A frameless servo motor needs a housing that joins its two end pieces and carries away its heat, about 47 W. Stations are in mm from the front face; angles are from the outward side.

- Front piece: 41 spigot, 22 long, with four M4 threads at 15, at 45, 135, 225 and 315 degrees.
- Stator: 41.09 outside, 105 long, from 34 to 139. Its end windings are 37 across and stand out 10 at each end. A groove 3.1 wide and 1.3 deep runs along it at 0 degrees, to set its angle.
- Rear piece: 41 spigot from 152 to 163, with four M3 threads at 157, at the same angles.
- The rear piece is 48 outside; the front one is a larger flange.
- A cable channel stands on two 5.4 mm round spacers at 0 degrees, at 15 and 157, each with an M3 screw into the end piece.

Torque on the stator is 4.2 N m, reversing. Yearly need: 400.

The stator loses its heat mainly through this wall, so the two must touch all round. I shrink the stack into 6061, 0.09 mm tight. At 160 °C the bore grows by about 0.13 mm, enough to drop it in.

The tube is turned and bored from drawn tube, 48 mm outside to run flush with the rear piece and 41 mm inside, a 3.5 mm wall. Between 23 and 34 mm the bore narrows to 39 mm. That shoulder stops the stator at its station and still lets the 37 mm winding through.

A 3 mm pin, pressed through the wall at 134 mm, stands in the stack's groove. It sets the angle and backs up the shrink fit.

Eight countersunk holes keep the end pieces' screws below the round outside. At 0 degrees two spot faces, 6 mm wide and 0.8 mm deep, give the channel's spacers a flat seat. The surface is left bright.

The model, in CadQuery:

```python
"""Motor tube."""

from math import cos, radians, sin
import cadquery as cq

CLEARANCE_HOLE = {2: 2.2, 2.5: 2.9, 3: 3.4, 4: 4.5, 5: 5.5, 8: 9}
SUNK_HEAD_D = {3: 6.72, 4: 8.96}  # ISO 10642
DOWEL_PRESS = 0.02
RADIAL_SCREW_ANGLES = (45, 135, 225, 315)
GEAR_CASE_AT = 71
GEAR_CASE_LEN = 86
MOTOR_FLANGE_AT = GEAR_CASE_AT + GEAR_CASE_LEN
MOTOR_FLANGE_THICK = 17
MOTOR_D, MOTOR_BORE = 48, 41
TUBE_AT, TUBE_END = MOTOR_FLANGE_AT + MOTOR_FLANGE_THICK, 337
TUBE_LEN = TUBE_END - TUBE_AT
FRONT_SCREWS_AT, REAR_SCREWS_AT, SUNK_SEAT = 189, 331, MOTOR_D / 2 - 0.45
STATOR_AT = 208
STATOR_PIN_AT = 308
STATOR_PIN_D = 3
LAND_BORE, LAND_AT = 39, 23
SPOT_FACE_D = 6
SPOT_FACE_DEPTH = 0.8


def radial(z, radius, angle):
    """A place on a round face, with z pointing outward."""
    x, y = cos(radians(angle)), sin(radians(angle))
    return cq.Workplane(cq.Plane(origin=(radius * x, radius * y, z), xDir=(0, 0, -1), normal=(x, y, 0)))


tube = (
    cq.Workplane("XY")
    .circle(MOTOR_D / 2)
    .circle(LAND_BORE / 2)
    .extrude(TUBE_LEN)
    .faces("<Z")
    .workplane()
    .circle(MOTOR_BORE / 2)
    .cutBlind(-LAND_AT)
    .faces(">Z")
    .workplane()
    .circle(MOTOR_BORE / 2)
    .cutBlind(-(TUBE_END - STATOR_AT))
)
tube = tube.faces("<Z or >Z").edges(cq.selectors.RadiusNthSelector(0)).chamfer(0.5)
tube = tube.faces("<Z or >Z").edges(cq.selectors.RadiusNthSelector(-1)).chamfer(0.2)

for size, station in ((4, FRONT_SCREWS_AT), (3, REAR_SCREWS_AT)):
    # countersunk screws whose heads lie just under the motor's round outside
    sink_d = SUNK_HEAD_D[size] + 2 * (MOTOR_D / 2 - SUNK_SEAT)
    for angle in RADIAL_SCREW_ANGLES:
        tube = tube.copyWorkplane(radial(station - TUBE_AT, MOTOR_D / 2, angle)).cskHole(
            CLEARANCE_HOLE[size], sink_d, 90, depth=5
        )
    tube = tube.copyWorkplane(radial(station - TUBE_AT, MOTOR_D / 2, 0)).cboreHole(
        CLEARANCE_HOLE[3], SPOT_FACE_D, SPOT_FACE_DEPTH, depth=5
    )  # for the duct's screws

tube = tube.copyWorkplane(radial(STATOR_PIN_AT - TUBE_AT, MOTOR_D / 2, 0)).hole(STATOR_PIN_D - DOWEL_PRESS, depth=5)

result = tube
```
